Please draw a dust cap for a small camera lens. It ships on the lens; the user pulls it off with two fingers and pushes it back on many times, and it must stay on when the camera hangs lens down.

The lens's head is a plain cylinder, 14.0 mm in diameter and 3.1 mm long. Measured from its front face, the last 0.5 mm (2.6 to 3.1 mm) tapers down to 13.4 mm; behind that is only the 12 mm threaded barrel, with 5 mm free before the next part. The glass lies 0.6 mm below the front face and must not be touched. Used indoors. Quantity: 50,000 a year.

The head's tapered back edge gives the cap something to snap behind. I mould the cap in LDPE, which stretches over the head again and again and lets the beads strip off the core without slides.

The bore is 14.04 mm at its closed end and opens slightly to the mouth for draft. The wall is about 0.7 mm at the rim, thin enough to give. Three beads, each 30 degrees of arc, stand in to 13.4 mm, so each has to ride 0.3 mm over the head. A full ring would have to stretch all round by 0.6 / 13.4 = 4.5%; with three short beads the wall bows out at each bead and draws in towards the head between them, so it stretches less and comes off more easily. Their crests lie 3.1 mm behind the lens's front face, just where the taper ends.

The cap is 4.8 mm high with a flat 1 mm top that rests on the lens's rim, 0.6 mm clear of the glass. The top has a shallow round recess, 0.15 mm deep.

The part in FreeCAD (millimetres):

```python
"""Lens cap. z = 0 is its open end."""

import math
import FreeCAD as App
import Part
from FreeCAD import Vector

DRAFT = 0.6  # degrees, on moulded walls
LEAN = math.tan(math.radians(DRAFT))
LENS_NECK = 18.3
LENS_FRONT = 21.4
LENS_HEAD = 14
CAP_D, CAP_TOP_D, CAP_H, CAP_T, CAP_RIM = 15.6, 15.3, 4.8, 1.0, 0.7
CAP_PLAY, BEAD, BEAD_RAMP, BEAD_ARC = 0.04, 0.3, 0.5, 30  # three beads snap behind the lens's head

bore, crest = (LENS_HEAD + CAP_PLAY) / 2, LENS_NECK - (LENS_FRONT + CAP_T - CAP_H)
mouth = bore + (CAP_H - CAP_T) * LEAN

cap = Part.makeCone(CAP_D / 2, CAP_TOP_D / 2, CAP_H)
cap = cap.makeFillet(0.3, [e for e in cap.Edges if abs(e.CenterOfMass.z - CAP_H) < 1e-4])
cap = cap.cut(Part.makeCone(mouth, bore, CAP_H - CAP_T))

profile = Part.Face(Part.makePolygon([
    Vector(mouth + 0.05, 0, 0),
    Vector(mouth + 0.05, 0, crest + BEAD_RAMP + 0.2),
    Vector(LENS_HEAD / 2 - BEAD, 0, crest),
    Vector(mouth + 0.05, 0, 0),
]))
bead = profile.revolve(Vector(0, 0, 0), Vector(0, 0, 1), BEAD_ARC)
for k in range(3):
    cap = cap.fuse(bead.rotated(Vector(0, 0, 0), Vector(0, 0, 1), 120 * k))
cap = cap.removeSplitter()

cap = cap.cut(Part.makeCylinder(CAP_TOP_D / 2 - CAP_RIM, 0.15, Vector(0, 0, CAP_H - 0.15)))

result = cap
Part.show(result)
```
